- Quantity: 3,000 a year, for a digital height gauge used in workshops with oil film and fine chips.
- The user turns this wheel to raise and lower the slider. It also carries an off-centre grip for fine feed.
- Datum: the slider's back and the drive shaft's axis; distances run outward.
- Hub on the axis: knurled brass spigot, 12.08 mm across, from 7.1 to 14.1 mm, then a 14 mm collar.
- Grip's guide, 29.7 mm off the axis: knurled brass spigot, 9.08 mm across, from 6.1 to 14.1 mm, then a 12 mm collar.
- Under the wheel: a fixed gear, 50.4 mm across, up to 5.6 mm; a pinion that reaches 35.4 mm from the axis, up to 6.1 mm.
- At the slider's lowest position, reached only without a scriber, the base lies 43 mm below the axis.
- Torque: 21.5 N at the slider x 5 mm pinion radius = 108 N mm, with at most 5 N at the fingers.

An 82 mm wheel needs 108 / 41 = 2.6 N at its rim, about half of what is allowed, and passes 2 mm above the base.

It is a shell, open toward the slider. The rim is 10 mm deep, which gives the fingers a hold, and 76 mm across inside, so the pinion clears it by 2.6 mm. Eighty shallow flutes keep oily fingers from slipping.

ABS is injection-moulded, which makes flutes, rim and bosses in one shot. The web is 2.5 mm thick and the rim 2 to 3 mm, and the flutes are drafted along with the rim so that the wheel leaves the mould.

The web alone would hold the two brass spigots over only 2.5 mm. Bosses with 2 mm walls lengthen both seats to 7 mm. The bores are reamed to 12 and 9 mm after moulding, because a drafted hole would grip a knurl at one end only. Both collars rest on the wheel's flat outer face.

CAD program (CadQuery, mm):

```python
"""Handwheel. z = 0 is its outer face, 14.1 mm from the slider's back, and z runs outward."""

from math import radians, tan
import cadquery as cq

KNURL = 0.08
DRAFT = 1
HUB_D = 12
HUB = [(HUB_D + KNURL, 7), (14, 7)]
WHEEL_D = 82
WHEEL_W = 10
WHEEL_WALL = 2.5
FLUTES = 80
FINE_M = 0.6
FIXED_TEETH = 82
FINE_TEETH = 17
CRANK = FINE_M * (FIXED_TEETH + FINE_TEETH) / 2
GUIDE_SEAT = 9


def posts(places, d, top, foot, draft=DRAFT):
    """Drafted round posts, d across at their free end."""
    grown = d / 2 + abs(top - foot) * tan(radians(draft))
    ends = (grown, d / 2) if top > foot else (d / 2, grown)
    post = cq.Solid.makeCone(*ends, abs(top - foot))
    return (
        cq.Workplane("XY", origin=(0, 0, min(top, foot)))
        .pushPoints(places)
        .eachpoint(lambda loc: post.moved(loc), True)
    )


r, lean = WHEEL_D / 2, WHEEL_W * tan(radians(DRAFT))
base = cq.Vector(0, 0, -WHEEL_W)

wheel = cq.Workplane(obj=cq.Solid.makeCone(r, r - lean, WHEEL_W, base)).edges(">Z").fillet(2)
wheel = wheel.cut(
    posts([(0, 0)], WHEEL_D - 2 * WHEEL_WALL - 1, -WHEEL_WALL, -WHEEL_W)
    .edges(">Z")
    .fillet(WHEEL_WALL / 2)
)

flute = cq.Solid.makeCone(0.9, 0.9 + 2 * lean, WHEEL_W, base)
wheel = wheel.cut(
    cq.Workplane("XY")
    .polarArray(r + 0.2, 180 / FLUTES, 360, FLUTES)
    .eachpoint(lambda loc: flute.moved(loc), True)
)

for at, bore in (((0, 0), HUB_D), ((CRANK, 0), GUIDE_SEAT)):
    wheel = wheel.union(posts([at], bore + 4, -HUB[0][1], -1))
    wheel = wheel.cut(
        cq.Workplane("XY", origin=(0, 0, -WHEEL_W - 1))
        .pushPoints([at])
        .circle(bore / 2)
        .extrude(WHEEL_W + 2)
    )

result = wheel
```
